- Job: connects the fume duct of a laser cutting machine to the workshop's extraction hose.
- Hose: 200 mm inside diameter, pushed on by hand and held by a band clamp.
- Datum: the rear face of the duct's outlet plate, which is steel, 350 x 250 x 4 mm, with the outlet in its middle. The plate's hole is cut to suit the spigot's bore.
- Behind the plate, 392 mm away, a frame member crosses; its lower edge is level with the outlet's axis. The hose has to dip under it.
- Flow: 2,000 m³/h of air with metal dust.
- Load: the hose's weight and an occasional tug.
- Needed: 150 a year.

A hose of 200 mm wants a plain round end of 200 mm outside, so the part is a ring rolled from S235 strip, 3 mm thick, 120 mm wide and 619 mm long, butt-welded and then welded to the plate. Stock steel tube steps from 193.7 to 219.1 mm outside, and neither suits the hose. The ring's seam is ground flush on the outside, so that hose and clamp lie flat over it.

The 3 mm wall suits a fillet weld to 4 mm plate and leaves a bore of 194 mm. Air then moves at 2,000 / 3,600 / 0.0296 = 19 m/s, fast enough to carry dust along.

Length is a trade between grip and room. At 120 mm there is space for the hose end and its clamp, and 272 mm remain before the frame member for the hose to turn down. There is no bead or flange: the clamp holds the hose, and a plain end lets a fitter pull it off.

The model, in build123d:

```python
"""Exhaust spigot. Takes the 200 mm hose of the workshop's extractor, which leaves under the rear frame."""

from build123d import *

Z = Vector(0, 0, 1)
CUT = Mode.SUBTRACT
SPIGOT_D = 200
SPIGOT_WALL = 3


def long(span):
    return span[1] - span[0]


def aim(at, way, x=None):
    """The place at a point whose z axis looks along way."""
    return Plane(Vector(at), x_dir=x, z_dir=way).location


def rods(starts, way, d, length, mode=Mode.ADD):
    with Locations(*[aim(at, way) for at in starts]):
        Cylinder(d / 2, length, align=(Align.CENTER, Align.CENTER, Align.MIN), mode=mode)


def disc(d, z, mode=Mode.ADD, at=((0, 0),)):
    rods([(*p, z[0]) for p in at], Z, d, long(z), mode)


bore = SPIGOT_D - 2 * SPIGOT_WALL
outside = SPIGOT_D
high = 120

with BuildPart() as ring:
    disc(outside, (0, high))
    disc(bore, (0, high), CUT)

result = ring.part
```
